Inside a robot's base, a loop of loose, greased leads rolls to and fro on a cast floor as the waist turns. Please design the track that keeps them off the iron. Datum: waist axis and that floor; angles run anticlockwise from +x, seen from above.

The leads, up to 9 mm thick, lie between radius 135 and 163. The floor is flat from radius 114 to 170; beyond that, cast fillets begin. It has M4 threads at radius 121, at -45°, 45°, 135° and 225°, for button heads. A thin upright wall of the same material, inner radius 165.5, will be joined to the track's outer edge for good, without screws or ledges. Leads come in from the rear, and two clips, 15 wide, stand on the floor at -58° and -66°; keep 250° to 308° free for them. 300 a year.

Greased jackets slide well on polypropylene, and it welds with hot air and rod, which the wall needs. A flat track can be laser cut from 2 mm sheet, with no tool.

It is part of a ring, from radius 115 to 165.5. The inner edge stays 1 mm clear of the fillet, and the outer edge meets the wall. It runs from -52° to 250°. At -58° a clip's half width of 7.5 mm covers about 3.5° at radius 123, so the end at -52° clears it.

Four 4.5 mm holes take the screws. At radius 121 a 7.6 mm head reaches to 125, still 10 mm inside the leads' path, so the heads needn't be sunk.

CAD program (FreeCAD, mm):

```python
"""Loop liner."""

import math
import FreeCAD as App
import Part
from FreeCAD import Vector

CLEARANCE = {3: 3.4, 4: 4.5, 5: 5.5, 6: 6.6, 8: 9, 10: 11, 16: 17.5}
Z = Vector(0, 0, 1)


def polar(radius, angle, centre=(0, 0)):
    return centre[0] + radius * math.cos(math.radians(angle)), centre[1] + radius * math.sin(math.radians(angle))


def sector(radii, angles):
    """A face of part of a ring about the origin."""
    (inner, outer), (start, end) = radii, angles
    near, far = ([Vector(*polar(radius, a), 0) for a in (start, (start + end) / 2, end)] for radius in (inner, outer))
    edges = [
        Part.Arc(*far).toShape(),
        Part.makeLine(far[2], near[2]),
        Part.Arc(*reversed(near)).toShape(),
        Part.makeLine(near[0], far[0]),
    ]
    return Part.Face(Part.Wire(edges))


def clear(mouths, way, size, depth):
    return [Part.makeCylinder(CLEARANCE[size] / 2, depth, mouth, -way) for mouth in mouths]


LINER_R, LINER_ANGLES, LINER_T = (115, 165.5), (-52, 250), 2
LINER_HOLES = clear([Vector(*polar(LINER_R[0] + 6, a), LINER_T) for a in (-45, 45, 135, 225)], Z, 4, LINER_T)

liner = sector(LINER_R, LINER_ANGLES).extrude(Z * LINER_T)
liner = liner.cut(LINER_HOLES)

result = liner
Part.show(result)
```
